A light rig can be held down by two ground anchors. Each anchor's stem passes up through a tube in the rig's front frame, and its nut bears on the deck above. This part closes the frame's lower end round that tube.

- Two upright plates, 161 mm apart inside, reach down on both sides as prongs, 90 mm wide at their ends.
- The tube is centred 81 mm behind the front plate's inner face and in the middle of the prongs. It has a 40 mm bore and is 50 outside; its lower end is 10 mm above the prongs' ends.
- The stem must pass freely.
- The nut takes the anchor's pull, up to 5 kN. A stem that leans by 10° also presses sideways with 0.9 kN.
- Soil and water must not collect.

Needed: 8 a year.

What this part really does is hold the tube's lower end against the 0.9 kN from a leaning stem and tie the two prongs together. Most of the vertical pull goes straight into the deck.

A flat piece of 10 mm S355 is enough, laser-cut to 161 x 72. It fills the 10 mm between the tube's end and the prongs' ends, so nothing hangs lower than the frame. At 72 wide it leaves 9 mm of each prong bare on either side, which is room for a fillet weld.

The hole is 40, the same as the tube's bore. There is no ledge for the stem to catch on as it is threaded through, and soil falls straight out. The tube, 50 outside, stands on the plate round the hole and is welded there. The piece is tumbled to take off the cut edges, then painted with the frame.

The part in build123d (millimetres):

```python
"""Post foot. The origin is on the tube's axis, half way through the plate; the front plate is toward -y, 81 from the axis, and z is up."""

from math import radians, sin, tan
from build123d import *

UP = (0, 0, 1)
ROD_Y = -185
MAST_W = 160
MAST_FRONT = ROD_Y - MAST_W / 2
CROSS_T = 10
MAST_SHIM = 1
FRAME_FRONT = MAST_FRONT - MAST_SHIM


def outline(corners, plane=Plane.XY):
    """A polygon; a third number rounds that corner."""
    if sum(a[0] * b[1] - b[0] * a[1] for a, b in zip(corners, corners[1:] + corners[:1])) < 0:
        corners = corners[::-1]
    points, turns = [Vector(*c[:2]) for c in corners], []
    for corner, p, before, after in zip(corners, points, points[-1:] + points, points[1:] + points[:1]):
        u, v, r = (before - p).normalized(), (after - p).normalized(), corner[2] if len(corner) > 2 else 0
        half = radians(u.get_angle(v)) / 2
        turns.append((p + u * r / tan(half), p + (u + v).normalized() * (r / sin(half) - r), p + v * r / tan(half)) if r else (p,))
    edges = [Edge.make_three_point_arc(*t) for t in turns if len(t) == 3] + [Edge.make_line(a[-1], b[0]) for a, b in zip(turns, turns[1:] + turns[:1]) if (a[-1] - b[0]).length > 1e-6]
    return plane * Face(Wire(edges))


def oblong(x0, x1, y0, y1, r=0, plane=Plane.XY):
    return outline([(x, y, r) if r else (x, y) for x, y in ((x0, y0), (x1, y0), (x1, y1), (x0, y1))], plane)


def discs(points, d, plane=Plane.XY):
    return Sketch([plane * Pos(*p) * Face(Wire.make_circle(d / 2)) for p in points])


def plate(sketch, t):
    extrude(Pos(0, 0, -t / 2) * sketch, t, dir=UP)


def pierce(sketch):
    extrude(Pos(0, 0, -200) * sketch, 400, dir=UP, mode=Mode.SUBTRACT)


def holes(points, d):
    pierce(discs(points, d))


with BuildPart() as part:
    plate(oblong(-36, 36, FRAME_FRONT - ROD_Y, MAST_W / 2), CROSS_T)
    holes([(0, 0)], 40)

result = part.part
```
